Front of a toy robot's chest, 200,000 a year: grille, chin and the undersides of two lamp pods, with a strut toward each arm. Datum: x from the centre, y backward, z from the ground, mm.
- Frame: two bosses for 2.3 mm screws at x ±13.5, z 137.4, ending at y −4.2; bulkhead face at y 5.
- LEDs reach forward to y −3.2 at z 162. The front of their board is at y 2; from z 160.6 to 170.6 it runs out to x ±44, behind the shell's side walls.
- Two lenses, 20 × 18.4, corners 2, centred at x ±11.6, y −7, z 162.2. Their faces lean back 0.27 per mm of height, and their flanges sit behind.
- Fenders stand outboard of x 28.2 from z 159.8 up, and pass over the top at z 174.2.
- Each gun is steered by a link whose peg sits in the frame at y 2, z 136. The link's outer face is at x 48.2. A child's pull must not draw the peg outward.
- The arms swing outside x 60.

All the visible forms face forward, so one ABS moulding drawn fore and aft makes them, with 1.6 mm main walls. The lens windows are cut straight along the draw, although the grille leans 15°.

Two screws in the chin hold the shell. Their heads sink to y −7.2, which leaves 3 mm of plastic under them against the frame's bosses.

The rim steps. Low down it ends at y −4.2, in front of the frame; the top wall runs back almost to the bulkhead and closes the lamp room.

The gun links' pegs need no fastener of their own. Behind each strut stands a tab, 1.3 mm thick at its root, whose inner face passes about 0.4 mm outside the link. It reaches 2.5 mm past the peg's axis, so the peg cannot leave its hole while the shell is on. A gusset along the strut stiffens the tab, and a bevel at its end guides it past the link.

The part in FreeCAD (millimetres):

```python
"""Chest shell."""

import math
import FreeCAD as App
import Part
from FreeCAD import Vector

WALL = 1.6
DRAFT = 0.6  # draft where no other is given, degrees
SHUT_OFF = 4  # lean of the rim's steps, at which the mould's halves shut on each other
CLEAR = 2.5
WELL, WELL_BOSS = 5.2, 7.8  # counterbore for a screw's head, and the boss round that
GUN_ANCHOR = (2, 136)


def along(start, distance, degrees):
    return start[0] + distance * math.cos(math.radians(degrees)), start[1] + distance * math.sin(math.radians(degrees))


def heading(a, b):
    return math.degrees(math.atan2(b[1] - a[1], b[0] - a[0]))


FRAME_OUT = 35.2
BULKHEAD = 5
SHELL_BACK, SHELL_TOP, LAMP_FOOT = -4.2, 174, 159.6
CHIN_SCREW = (13.5, 137.4)
CHIN_SEAT = -7.2
GRILLE_LENS, GRILLE_AT, GRILLE_SLOPE = (20, 18.4, 2), (11.6, -7, 162.2), 0.27  # width, height, corner; its middle; lean of the face
LINK_T = 2.4
GUN_LINK_X = 45.8
KEEPER_X, KEEPER_T, KEEPER_END = GUN_LINK_X + LINK_T + 0.3, 1.3, GUN_ANCHOR[0] + 2.5  # a tab of the chest shell keeps the gun link's peg in its hole


def station(axis, at, outline):
    """The outline's corners on the plane square to an axis: (y, z) across x, (x, z) across y and (x, y) across z."""
    if axis == "x":
        return [Vector(at, u, v) for u, v in outline]
    if axis == "y":
        return [Vector(u, at, v) for u, v in outline]
    return [Vector(u, v, at) for u, v in outline]


def pad(axis, outline, start, end, taper=DRAFT):
    """A solid from start to end; its sides lean in by taper degrees."""
    near = station(axis, start, outline)
    far = station(axis, end, inset(outline, abs(end - start) * math.tan(math.radians(taper))))
    loops = [near, far]
    for i in range(len(near)):
        loops.append([near[i - 1], near[i], far[i], far[i - 1]])
    faces = [Part.Face(Part.makePolygon(loop + loop[:1])) for loop in loops]
    return Part.makeSolid(Part.Shell(faces))


def post(at, diameter, start, end, taper=DRAFT):
    length = end - start
    tip = diameter / 2 - length * math.tan(math.radians(taper))
    return Part.makeCone(diameter / 2, tip, length, Vector(at[0], start, at[1]), Vector(0, 1, 0))


def hole(at, diameter, start, end):
    return Part.makeCylinder(diameter / 2, end - start, Vector(at[0], start, at[1]), Vector(0, 1, 0))


def through(axis, outline):
    """An outline drawn right through the work, to trim a pad to its profile."""
    return pad(axis, outline, -250, 250, 0)


def common(a, b):
    return a.common(b).Solids[0]


def pair(*solids):
    """Each solid with its mirror image across x = 0."""
    return [copy for solid in solids for copy in (solid, solid.mirror(Vector(0, 0, 0), Vector(1, 0, 0)))]


def sides(*points):
    return [(side * p[0], *p[1:]) for p in points for side in (1, -1)]


def whole(half):
    """The symmetric outline of which this is the +x half."""
    return [*half, *[(-p[0], *p[1:]) for p in reversed(half)]]


def inset(outline, gap):
    """The outline moved inward by gap."""
    ring = list(zip(outline[-1:] + outline[:-1], outline, outline[1:] + outline[:1]))
    turn = math.copysign(1, sum(b[0] * c[1] - c[0] * b[1] for _, b, c in ring))
    moved = []
    for a, b, c in ring:
        (p, q), (r, s) = along((0, 0), turn, heading(a, b) + 90), along((0, 0), turn, heading(b, c) + 90)
        mitre = gap / (1 + p * r + q * s)
        moved.append((b[0] + (p + r) * mitre, b[1] + (q + s) * mitre))
    return moved


def lens(at, start, end):
    """The opening for a grille lens, with rounded corners."""
    width, height, corner = GRILLE_LENS
    box = Part.makeBox(width, end - start, height, Vector(at[0] - width / 2, start, at[1] - height / 2))
    return box.makeFillet(corner, [e for e in box.Edges if e.BoundBox.YLength > 1])


def behind_shell():
    """The room behind the chest shell's rim, which steps back at the foot of the lamps and under the top wall."""
    rise, cheek, rear = math.tan(math.radians(SHUT_OFF)), 0.6, BULKHEAD + 1
    foot, roof = LAMP_FOOT + 0.6, SHELL_TOP - WALL
    return through("x", [(SHELL_BACK, 100), (SHELL_BACK, foot), (cheek, foot + (cheek - SHELL_BACK) * rise), (cheek, roof), (rear, roof + (rear - cheek) * rise), (rear, 100)])


def lean(z):
    return GRILLE_AT[1] + (z - GRILLE_AT[2]) * GRILLE_SLOPE


def form(shape, gap):
    return common(pad("y", inset(shape[0], gap), BULKHEAD - 0.1, -18, 1), through("x", inset(shape[1], gap)))


grille = (whole([(27.8, 145), (27.8, SHELL_TOP)]), [(12, 140), (lean(140), 140), (lean(180), 180), (12, 180)])
chin = (whole([(28, 129), (FRAME_OUT, 141), (FRAME_OUT, 151.4)]), [(12, 124), (-3.9, 124), (-12, 143.5), (-12, 149.6), (-7, 154.6), (12, 154.6)])
pod = ([(24.8, 143.6), (35.6, 143.6), (47.8, 156.6), (47.8, LAMP_FOOT + 0.2), (24.8, LAMP_FOOT + 0.2)], [(12, 138), (-8, 138), (-11.8, 147), (-16.2, 157.6), (-16.2, 165), (12, 165)])
cheek = ([(24.6, 157), (27.7, 157), (27.7, SHELL_TOP - 0.1), (24.6, SHELL_TOP - 0.1)], [(-2, 156), (-16, 156), (-16, 160), (-10.6, 175), (-2, 175)])
strut = [(29, 135), (29, 139.6), (47.6, 139.6), (59, 128.2), (59, 121.7), (45.7, 135)]  # from the chin to the arm
inner, outer = KEEPER_X, KEEPER_X + KEEPER_T
keeper = [(inner, 132.6), (inner, 138.5), (57, 130), (57, 128.2), (outer, 135.4), (outer, 132.6)]  # across the strut, with a gusset along its upper wall
keeper_plan = [(inner - 1, -9), (inner - 1, KEEPER_END - 4), (inner + 0.5, KEEPER_END), (outer, KEEPER_END), (56, -9)]  # with a lead-in for the link

shell = form(grille, 0).multiFuse([form(chin, 0), *pair(form(pod, 0), form(cheek, 0), pad("y", strut, SHELL_BACK + 1, -10, 1))]).removeSplitter()
shell = shell.cut(pair(pad("y", inset(strut, 1.4), SHELL_BACK + 1, -8.4, 1), pad("y", inset([(34, 135), (34, 139.6), *strut[2:]], 1.8), -9.6, -11, 0)))
shell = shell.cut([form(grille, WALL), form((whole([(30, 145), (30, LAMP_FOOT)]), grille[1]), WALL), form(chin, WALL), *pair(form(pod, WALL))])
shell = shell.multiFuse([common(post(at, WELL_BOSS, -14, SHELL_BACK), form(chin, 0.5)) for at in sides(CHIN_SCREW)]).removeSplitter()
shell = shell.cut([
    behind_shell(),
    *[lens(at, -14, -2) for at in sides(GRILLE_AT[::2])],
    *[hole(at, d, -14, y) for at in sides(CHIN_SCREW) for d, y in ((WELL, CHIN_SEAT), (CLEAR, 0))],
    Part.makeBox(48, 1.5, 1, Vector(-24, -13, 146.2)),
])
shell = shell.multiFuse(pair(common(pad("y", keeper, -8.6, KEEPER_END), through("z", keeper_plan)))).removeSplitter()

result = shell
Part.show(result)
```
